The user taps the top of a small plastic box, and a touch chip on the board inside must sense it through the roof. Design the electrode that bridges the gap.

Datum: the board's upper face under the centre of the touch area, in mm. The touch area is 14 across. The roof's inner face lies 2.65 above the datum and rises 0.01 per mm toward the rear. The electrode is soldered to the board and must stay pressed lightly against the roof, with about 0.4 N, whatever the tolerances.

The housing is pushed on later, from front to rear, over the finished board. Its rim passes 2.8 above the datum, and mustn't catch or crush the electrode. There is no other motion. Indoors, -10 to 45 °C. One per product, 200,000 a year.

A soft leaf takes up the tolerances that a rigid electrode could not. I stamp it from phosphor bronze 0.15 mm thick and 6 mm wide, and nickel-plate it so that it takes solder.

In side view it is a flat C. A foot 6.4 mm long lies on the board, turns up at the front, and folds back into a leaf 7 mm long that, once fitted, rises 2.5 degrees toward the rear. The fold faces the oncoming housing and its top lies about 0.4 mm under the rim, so the rim passes over it and then rides up the leaf's back and presses it down. A leaf that opened toward the front would meet the rim with its free end, and could be caught.

The last 0.8 mm is bent down 25 degrees, so that a rounded bend and not a cut edge touches the roof. Foot and leaf both lie within the 14 mm touch area. The program draws the spring free, as it is stamped. A leaf stamped at 2.5 degrees would just touch the roof, and press with no force at all. I therefore stamp it 5 degrees further open, at 7.5 degrees, so that the free nose stands 0.6 mm higher, 3.3 mm above the board. With bronze at 110 GPa, leaf and fold together give about 0.65 N/mm, and 0.65 x 0.6 = 0.4 N. The force of 0.4 N is an estimate, to be tested.

CAD program (CadQuery, mm):

```python
"""Touch spring. The touch electrode as stamped, before the roof presses it down: its foot is soldered to the board, and its leaf lies under the touch area"""

from math import cos, radians, sin, tan
import cadquery as cq

CUBE = 34.5
EDGE_R = 2.5
RIM_WALL = 1.25
DRAFT = 0.6
HALF = CUBE / 2
SEAM = HALF - EDGE_R
MOUTH = HALF - RIM_WALL
SLOPE = tan(radians(DRAFT))
BOARD_T = 0.8
BOARD_Z = 12.4
BOARD_TOP = BOARD_Z + BOARD_T
SPRING_T, SPRING_W, SPRING_R, SPRING_FOLD_Y = 0.15, 6, 0.6, -3.2
SPRING_FOOT = 6.4
SPRING_L = 7
SPRING_LEAN = 2.5  # degrees, once fitted
SPRING_FREE = 5  # degrees further open as stamped, so that it presses on the roof
SPRING_TAIL = 0.8
NOSE_BEND = 25


def inside(y):
    """Half the shell's inner width at y."""
    return MOUTH - (SEAM - y) * SLOPE


SPRING_RISE = inside(SPRING_FOLD_Y + SPRING_L) - BOARD_TOP - SPRING_L * sin(radians(SPRING_LEAN)) - 2 * (SPRING_R + SPRING_T)  # the upright between its two bends


def on_bend(center, radius, heading):
    """The point of a clockwise bend where the strip runs at this heading."""
    a = radians(heading)
    return center[0] - radius * sin(a), center[1] + radius * cos(a)


# each bend's centre, with the strip's heading before and after it
bends = []
center, heading = (SPRING_FOLD_Y, SPRING_T + SPRING_R), 180
for bend, flat in ((90, SPRING_RISE), (90 - SPRING_LEAN - SPRING_FREE, SPRING_L), (NOSE_BEND, SPRING_TAIL)):
    bends.append((center, heading, heading - bend))
    heading -= bend
    center = (center[0] + flat * cos(radians(heading)), center[1] + flat * sin(radians(heading)))

# out along the outer side, back along the inner side
outer = SPRING_R + SPRING_T
profile = cq.Workplane("YZ").moveTo(SPRING_FOLD_Y + SPRING_FOOT, 0)
for c, start, end in bends:
    profile = profile.lineTo(*on_bend(c, outer, start)).threePointArc(
        on_bend(c, outer, (start + end) / 2), on_bend(c, outer, end)
    )
profile = profile.lineTo(*on_bend(center, outer, heading)).lineTo(*on_bend(center, SPRING_R, heading))
for c, start, end in reversed(bends):
    profile = profile.lineTo(*on_bend(c, SPRING_R, end)).threePointArc(
        on_bend(c, SPRING_R, (start + end) / 2), on_bend(c, SPRING_R, start)
    )
spring = profile.lineTo(SPRING_FOLD_Y + SPRING_FOOT, SPRING_T).close().extrude(SPRING_W / 2, both=True)

result = spring
```
